This part carries everything in a fan-cooled 1 kW plug-in rectifier; 100,000 a year. Its bay is 72.5 x 42.

Datum: centreline x, underside z, rear plane y (mm).
- A 1.0 sheet closes the top at z 40.5-41.5, on M2.5 countersunk screws at x ±32.5, y 41.5, 105, 184. It bends down at the rear, within y 0-2, and a 2.1 hole at (33.2, 60.8) locates it.
- Circuit board, 64.4 wide, underside at z 4.5. M3 screws from above: (0, 21), (-21.5, 107), (-21.5, 190.5). M3 countersunk screws from below, into heat sinks: (20.5, 112), (20.5, 176), (5, 58.5).
- Fan 40 square, centre x 10.75, z 21.3, y 188-208.
- Latch strip on a face at x -29, two 2.5 rivets at y 170 and 175, z 21.3; its ears pass the wall at y 194-204.5, z 13-29.6, and swing 0.8 forward as they draw in.
- Front panel: catches in right wall, y 192.5-196, z 12.8 and 29.8, 6 high; M3 screws in left, y 202.3, z 7.5 and 35.1.
- Plug connector on the floor at the rear, with 2.8 holes for two pegs at (-21.6, 6.8) and (19.75, 6.8).
- The whole module may weigh 0.9 kg.

Fourteen screw points, a latch seat and catch windows in one channel call for a die casting at this volume, and the mass limit for aluminium: A380. The core lifts out upwards, so the inside drafts by 1.5° and the outside by 0.75°. The walls are 2.2 at the rim and about 2.7 at the foot.

The floor is 1.5, but the fan's lower edge lies at z 1.3, so I thin it to 1.15 there. A low bar on the floor stops the fan from behind.

Six 7 mm posts bring the board to z 4.5. Three are tapped; three are clear and countersunk from below. The cover's bosses are hollowed from outside up to z 30, which avoids thick metal and leaves 10.5 solid for a 6.5 deep thread. The screw heads are deeper than the 1.0 sheet, so each boss is countersunk to 3.9. The latch seat is hollowed the same way, and side slides form the windows. The front end is square, without draft, so a third slide, drawn forwards, forms it.

Left open, the groove between the latch seat and the boss at y 184 would narrow to 0.16, too thin for the core's steel. I fill it up to z 27.5, to 0.2 behind their faces, so that the fill stays clear of the latch strip.

CAD program (FreeCAD, mm):

```python
"""Chassis."""

import FreeCAD as App
import Part
from FreeCAD import Vector
from math import acos, cos, degrees, radians, sin, tan

WIDTH, HEIGHT, LENGTH = 72, 41.5, 208
SHEET, SHEET_R = 1, 1
RIM = HEIGHT - SHEET
SCREW_X, SCREW_YS = 32.5, (41.5, 105, 184)
COVER_SCREWS = [(side * SCREW_X, y) for side in (-1, 1) for y in SCREW_YS]
M2_5, M3, M3_CLEAR, COVER_HOLE = 2.5, 3, 3.4, 4.1
FLUSH_D = {M2_5: 5.5, M3: 6.3}
PIN_AT = (33.2, 60.8)
PIN_D = 1.8
TOOTH_Y = SHEET + SHEET_R  # the rim's rear end, clear of the bend in the sheet that closes the top
FAN_S = 40
FAN_T = 20
FAN_P = 32
FAN_X, FAN_Y, FAN_Z, FAN_PLAY = 10.75, LENGTH - FAN_T, 21.3, 0.25
WALL, FLOOR, FAN_FLOOR = 2.2, 1.5, 1.15
DRAFT_IN, DRAFT_OUT, DRAFT_END = 1.5, 0.75, 3
BOSS_X, BOSS_L, BOSS_R, BOSS_WALL, BOSS_SOLID = 29.5, 6, 2.5, 2.4, 10.5
RIB_X = 31.9
ROOT_R = 1.7
SEAT_Y, SEAT_L, SEAT_TOP = 172.5, 16, 27.5
FILL_SUNK = 0.2  # how far the fill beside the latch seat stays behind the seat's face, clear of the latch strip
POST_D, THREAD_DEPTH = 7, 6.5
RESTS, REST_X, REST_L = [(-1, 155), (1, 88)], 32.1, 8  # side and y of the ledges that bear the board's edge by its heavy parts
BOARD_Z = 4.5
BOARD_T = 1.6
DECK = BOARD_Z + BOARD_T
BOARD_SCREWS = [(0, 21), (-21.5, 107), (-21.5, 190.5)]  # the second keeps its earthed head over 2.5 from the link capacitor's live can
BAYS = {"L": (-31.2, -25.2), "N": (-18, -11.2), "PE": (-4, 4.1), "OUT-": (9.5, 16.9), "CAN": (17.9, 21.6), "OUT+": (23.3, 31.2)}
BARRIER_BAYS = [(-24.2, -19), (-10.2, -5)]
SHROUD_PEGS, SHROUD_PEG_D = [(sum(xs) / 2, 6.8) for xs in (BARRIER_BAYS[0], BAYS["CAN"])], 2.5
CATCH_ZS = (FAN_Z - 8.5, FAN_Z + 8.5)
CATCH_H = 7
CATCH_TIP = 192.5
CATCH_Y = 196
LUG_ZS = (FAN_Z - 13.8, FAN_Z + 13.8)
LUG_Y = 202.3
LATCH_Z = FAN_Z
EAR_Y0 = 192
EAR_Y1 = 204.5
EAR_SPAN = 16.6
RIVET_YS = (SEAT_Y - 2.5, SEAT_Y + 2.5)
RIVET_HOLE = 2.6
SINK_SCREW_X = 7.5
MAINS_SINK = App.Placement(Vector(13, 98, DECK), App.Rotation())
MAINS_FEET = (14, 78)
OUTPUT_SINK = App.Placement(Vector(12.5, 63, DECK), App.Rotation(Vector(0, 0, 1), 180))
OUTPUT_FEET = (4.5,)


def on_board(place, points):
    return [tuple(place.multVec(Vector(x, y, 0)))[:2] for x, y in points]


def under_sinks(mains_ys, output_ys):
    return [at for sink, ys in ((MAINS_SINK, mains_ys), (OUTPUT_SINK, output_ys)) for at in on_board(sink, [(SINK_SCREW_X, y) for y in ys])]


SINK_SCREWS = under_sinks(MAINS_FEET, OUTPUT_FEET)
POSTS = BOARD_SCREWS + SINK_SCREWS


def drafted(x, z, angle=DRAFT_IN):
    """Where a cast face that lies at x on the rim has got to at height z."""
    return x - (RIM - z) * tan(radians(angle))


LATCH_NORMAL = Vector(cos(radians(DRAFT_IN)), 0, sin(radians(DRAFT_IN)))
PANEL_SCREWS = [
    App.Placement(Vector(-drafted(WIDTH / 2, z, DRAFT_OUT), LUG_Y, z), App.Rotation(Vector(0, 1, 0), -90)) for z in LUG_ZS
]


def block(xs, ys, zs):
    return Part.makeBox(*(abs(b - a) for a, b in (xs, ys, zs)), Vector(min(xs), min(ys), min(zs)))


def polygon(points):
    """A closed wire through points."""
    points = [Vector(*point) for point in points]
    return Part.makePolygon(points + points[:1])


def outline(arcs, z):
    """The closed wire at height z that runs through arcs of (x, y, radius, start, end), with lines between them."""
    runs = [
        [Vector(x + radius * cos(radians(a)), y + radius * sin(radians(a)), z) for a in (start, (start + end) / 2, end)]
        for x, y, radius, start, end in arcs
    ]
    edges = []
    for before, run in zip(runs[-1:] + runs[:-1], runs):
        if before[2].distanceToPoint(run[0]) > 1e-6:
            edges.append(Part.makeLine(before[2], run[0]))
        edges.append(Part.Arc(*run).toShape())
    return Part.Wire(edges)


def chassis_outside():
    slope = tan(radians(DRAFT_END))
    foot = drafted(WIDTH / 2, 0, DRAFT_OUT)
    ends = Part.Face(polygon([  # the rear end's draft
        (-WIDTH, TOOTH_Y + RIM * slope, 0),
        (-WIDTH, LENGTH, 0),
        (-WIDTH, LENGTH, RIM),
        (-WIDTH, TOOTH_Y, RIM),
    ])).extrude(Vector(2 * WIDTH, 0, 0))
    body = Part.Face(polygon([
        (-foot, LENGTH, 0),
        (foot, LENGTH, 0),
        (WIDTH / 2, LENGTH, RIM),
        (-WIDTH / 2, LENGTH, RIM),
    ])).extrude(Vector(0, -LENGTH, 0))
    long_edges = [e for e in body.Edges if e.BoundBox.ZMax < 0.01 and e.BoundBox.YLength > 1]
    return body.makeFillet(1.5, long_edges).common(ends)


def boss_plan(x, length, radius, top, z):
    """The section at height z of a drafted boss that has its given length and radius at its top."""
    spread = (top - z) * tan(radians(DRAFT_IN))
    r = radius + spread
    dx = WIDTH / 2 - drafted(x, z) - r
    dy = length / 2 + spread - r
    return outline([(dx, dy, r, 0, 90), (-dx, dy, r, 90, 180), (-dx, -dy, r, 180, 270), (dx, -dy, r, 270, 360)], z)


def room_plan(z):
    """The section of the room at height z."""
    spread = (RIM - z) * tan(radians(DRAFT_IN))
    wall = WIDTH / 2 - WALL
    root, root_x = ROOT_R - spread, wall - ROOT_R
    boss_r, boss_x = BOSS_R + spread, BOSS_X + BOSS_R
    boss = [
        (root_x, -BOSS_L / 2 - ROOT_R, root, 0, 90),
        (boss_x, BOSS_R - BOSS_L / 2, boss_r, 270, 180),
        (boss_x, BOSS_L / 2 - BOSS_R, boss_r, 180, 90),
        (root_x, BOSS_L / 2 + ROOT_R, root, 270, 360),
    ]
    rib_r = wall - RIB_X
    turn = degrees(acos(ROOT_R / (rib_r + ROOT_R)))
    reach = (rib_r + ROOT_R) * sin(radians(turn))
    rib = [
        (root_x, -reach, root, 0, turn),
        (wall, 0, rib_r + spread, 180 + turn, 180 - turn),
        (root_x, reach, root, -turn, 0),
    ]
    first = [(root_x, ROOT_R, root, 270, 360)]
    last = [(root_x, -ROOT_R, root, 0, 90)]
    right = sorted([(y, boss) for y in SCREW_YS] + [(PIN_AT[1], rib)])
    left = [(y, boss) for y in reversed(SCREW_YS)]
    arcs = []
    for y, part in [(-10, first)] + right + [(LENGTH + 10, last)]:
        arcs += [(x, y + dy, r, start, end) for x, dy, r, start, end in part]
    for y, part in [(LENGTH + 10, first)] + left + [(-10, last)]:
        arcs += [(-x, y - dy, r, start + 180, end + 180) for x, dy, r, start, end in part]
    return outline(arcs, z)


def chassis_inside():
    """The room that the core forms, round the screw bosses and the rib under the locating pin."""
    room = Part.makeLoft([room_plan(FLOOR), room_plan(RIM)], True, True)
    room = room.makeFillet(0.6, [e for e in room.Edges if e.BoundBox.ZMax < FLOOR + 0.01])
    fan_xs = (FAN_X - FAN_S / 2 - FAN_PLAY, FAN_X + FAN_S / 2 + FAN_PLAY)
    return room.fuse(block(fan_xs, (FAN_Y - FAN_PLAY, LENGTH), (FAN_FLOOR, FLOOR)))


def bulge(side, x, y, length, top, radius=BOSS_R):
    """A drafted boss on a wall, or the core that hollows it from outside."""
    boss = Part.makeLoft([boss_plan(x, length, radius, top, z) for z in (0, top)], True, True)
    return boss.translated(Vector(side * WIDTH / 2, y, 0))


def pegs(points, z, diameter, draft, height):
    """Round pegs that stand at z and lose draft from their radius on the way up."""
    return [Part.makeCone(diameter / 2, diameter / 2 - draft, height, Vector(x, y, z)) for x, y in points]


def countersunk(places, hole, head, depth):
    """Cutters for 90 degree countersunk holes that go down from their places."""
    sink = (head - hole) / 2
    cutter = Part.makeCylinder(hole / 2, depth - sink, Vector(0, 0, -depth)).multiFuse([
        Part.makeCone(hole / 2, head / 2, sink, Vector(0, 0, -sink)),
        Part.makeCylinder(head / 2, 1),
    ])
    cutters = []
    for place in places:
        placed = cutter.copy()
        placed.Placement = place
        cutters.append(placed)
    return cutters


CHASSIS_WINDOWS = [(1, (CATCH_TIP - 1, CATCH_Y + 0.15), (z - CATCH_H / 2 + 0.2, z + CATCH_H / 2 - 0.2)) for z in CATCH_ZS] + [
    (-1, (EAR_Y0 + 1.5, EAR_Y1 + 1.5), (LATCH_Z - EAR_SPAN / 2 - 0.7, LATCH_Z + EAR_SPAN / 2 + 0.7))]  # the ears swing 0.8 forward as they draw in


def chassis_casting():
    inside = chassis_inside().cut(bulge(-1, BOSS_X, SEAT_Y, SEAT_L, SEAT_TOP))
    # fill the groove between the seat and the last boss, too thin for the core's steel
    inside = inside.cut(bulge(-1, BOSS_X + FILL_SUNK, (SEAT_Y + SCREW_YS[-1]) / 2, SCREW_YS[-1] - SEAT_Y, SEAT_TOP, 1))
    for side, y in RESTS:
        inside = inside.cut(bulge(side, REST_X, y, REST_L, BOARD_Z))
    casting = chassis_outside().cut(inside)
    casting = casting.cut(bulge(-1, BOSS_X + BOSS_WALL, SEAT_Y, SEAT_L - 4, SEAT_TOP - WALL, 1))
    for x, y in COVER_SCREWS:
        casting = casting.cut(bulge(x / SCREW_X, BOSS_X + BOSS_WALL, y, BOSS_L - 3.5, RIM - BOSS_SOLID, 1))
    casting = casting.multiFuse(pegs(POSTS, FLOOR, POST_D, 0.25, BOARD_Z - FLOOR))
    casting = casting.multiFuse(pegs([PIN_AT], RIM, PIN_D, 0.1, SHEET))
    casting = casting.multiFuse(pegs(SHROUD_PEGS, FLOOR, SHROUD_PEG_D, 0.1, 1))  # they take the shelf's push and pull off the solder
    stop_plans = []  # stop behind the fan
    for rise in (0, FLOOR):
        dx, dy = (size / 2 - rise * tan(radians(5)) for size in (FAN_P, FLOOR))
        y, z = FAN_Y - FAN_PLAY - FLOOR / 2, FLOOR + rise
        stop_plans.append(polygon([(FAN_X - dx, y - dy, z), (FAN_X + dx, y - dy, z), (FAN_X + dx, y + dy, z), (FAN_X - dx, y + dy, z)]))
    casting = casting.fuse(Part.makeLoft(stop_plans, True, True))
    for side, ys, zs in CHASSIS_WINDOWS:
        casting = casting.cut(block((side * (WIDTH / 2 - 2 * WALL), side * WIDTH / 2), ys, zs))
    return casting


casting = chassis_casting()
cutters = (
    countersunk([App.Placement(Vector(x, y, RIM), App.Rotation()) for x, y in COVER_SCREWS], M2_5, COVER_HOLE - 0.2, THREAD_DEPTH)
    + [Part.makeCylinder(M3 / 2, BOARD_Z, Vector(x, y, 0)) for x, y in BOARD_SCREWS]
    + countersunk(
        [App.Placement(Vector(x, y, 0), App.Rotation(Vector(1, 0, 0), 180)) for x, y in SINK_SCREWS], M3_CLEAR, FLUSH_D[M3], BOARD_Z
    )
    + countersunk(PANEL_SCREWS, M3_CLEAR, FLUSH_D[M3], 2 * WALL)
    + [
        Part.makeCylinder(RIVET_HOLE / 2, 2 * BOSS_WALL, Vector(-drafted(BOSS_X, LATCH_Z), y, LATCH_Z), LATCH_NORMAL * -1)
        for y in RIVET_YS
    ]
)
chassis = casting
for cutter in cutters:
    chassis = chassis.cut(cutter)

result = chassis.removeSplitter()
Part.show(result)
```
